The gripper hangs below the wrist on four guides and must be able to rise 30 mm when it hits something, then drop back by its own weight. Design the guide. Its upper end stands against the underside of a 12 mm plate and is held from above. On it runs a linear ball bushing with a 12 mm bore, 57 mm long, which carries the gripper. A 2 mm distance ring lies on top of the bushing and meets the plate at full rise. At rest the bushing sits on a washer, 22 mm across and 2 mm thick, fixed to the guide's lower end.

Gripper and case weigh 31 kg together, with their common centre about 215 mm below the plate, and may be braked sideways at 8 m/s². The four guides share that. We use 120 a year; worn ones are changed on site.

Balls run directly on the rod, so its surface must be hard and ground. I buy 12 mm hardened shafting and only cut it, face it, chamfer it by 0.5 mm and tap it; the running surface stays as delivered.

The length adds up from what sits on it: 30 mm of rise, 2 mm of ring and 57 mm of bushing make 89 mm. Each end has an M6 thread 17 mm deep, in the core that stays soft under the hard skin. One takes the screw through the plate, the other holds the washer. Both ends are alike, so the rod can't be fitted wrongly.

Braking puts 31 × 8 / 4 = 62 N on each rod. With the load's centre 215 mm below the plate that makes up to 13 N m, or 84 N/mm² in the tapped section, which this steel bears easily.

The model, in build123d:

```python
"""Guide rod. Cut from shafting that is bought hardened and ground. The gripper hangs on the washer at its end, and rolls up it in a collision"""

from build123d import *

ROD_D = 12
PAD_TRAVEL = 30
BUSH_L = 57
STOP_RING = 2
ROD_L = PAD_TRAVEL + STOP_RING + BUSH_L
FLIP = Rot(180, 0, 0)


def on(places, spots):
    """Each spot on each place."""
    places, spots = (v if isinstance(v, list) else [v] for v in (places, spots))
    return [place * spot for place in places for spot in spots]


CUT = Mode.SUBTRACT
STANDING = (Align.CENTER, Align.CENTER, Align.MIN)


def disc(d, z0, z1, spots=Pos(), mode=Mode.ADD):
    """A cylinder from z0 to z1 along the z of each spot."""
    with Locations(on(spots, Pos(0, 0, min(z0, z1)))):
        Cylinder(d / 2, abs(z1 - z0), align=STANDING, mode=mode)


def holes(spots, d, depth, start=0):
    """Holes that run from start to depth below each seat. Threads are drawn at their major diameter."""
    disc(d, -depth, -start, spots, CUT)


with BuildPart() as rod:
    disc(ROD_D, 0, ROD_L)
    chamfer(rod.edges().filter_by(GeomType.CIRCLE), 0.5)
    holes([FLIP, Pos(0, 0, ROD_L)], 6, 17)

result = rod.part
```
